- Mounts a stereo camera on the outside of a robot's sensor cage. The software team will shift it along the rail.
- Datum: the rail's outer face, on its centre line and at the camera's middle; x along the rail, y up, z outward.
- Rail: 20 mm square, with a 6 mm slot on the centre line that takes M4 nuts.
- Camera: 175 x 30 mm, 43 deep, 225 g. Two M3 threads in its back, 80 apart at mid height.
- Plug: 14 mm cube at the middle of the camera's back, with its cable leaving downward, 10 mm behind the camera.
- A load box stands at least 20 mm behind the rail's face.
- 3 g jolts, about 7 N. Sun and rain.
- 15 a year.

The plug sits in the middle of the camera's back, just where the rail would be. So I hang the camera with its centre 24 mm below the rail's centre line. The plug then passes through a 20 x 18 mm window and clears the rail's underside by 7 mm.

A flat plate is all that this takes. It is printed flat in PETG, 6 mm thick, with no supports.

The two rail screws are 148 mm apart at y = 0. The camera's top edge is at y = -9, so a key reaches them with the camera in place and the whole unit slides along the slot. The M3 screws go in from behind, also below the rail.

The load hardly matters: 7 N on a 27 mm lever, over a section 173 mm wide and 6 thick, gives 0.2 MPa. At 173 x 44 mm, the plate ends 1 mm inside the camera at either side.

CAD program (build123d, mm):

```python
"""Camera bracket."""

from build123d import *

PROFILE = 20
HALF = PROFILE / 2
CAMERA = (175, 30, 43)
CAMERA_DROP = 24
CAMERA_SCREWS, BRACKET_SCREWS, BRACKET_T = 80, 148, 6
CLEAR = {3: 3.4, 4: 4.5, 5: 5.5, 6: 6.6, 8: 9}  # ISO 273
SIDES = (-1, 1)


def drill(d, depth, places):
    with Locations(*places):
        Hole(d / 2, depth)


low = -CAMERA_DROP - CAMERA[1] / 2 + 2
with BuildPart() as bracket:
    with BuildSketch():
        with Locations((0, low)):
            RectangleRounded(CAMERA[0] - 2, HALF - 3 - low, 7, align=(Align.CENTER, Align.MIN))
        with Locations((0, -CAMERA_DROP)):
            RectangleRounded(20, 18, 3, mode=Mode.SUBTRACT)  # for the plug
    extrude(amount=BRACKET_T)
    drill(CLEAR[4], BRACKET_T, [(s * BRACKET_SCREWS / 2, 0) for s in SIDES])
    drill(CLEAR[3], BRACKET_T, [(s * CAMERA_SCREWS / 2, -CAMERA_DROP) for s in SIDES])

result = bracket.part
```
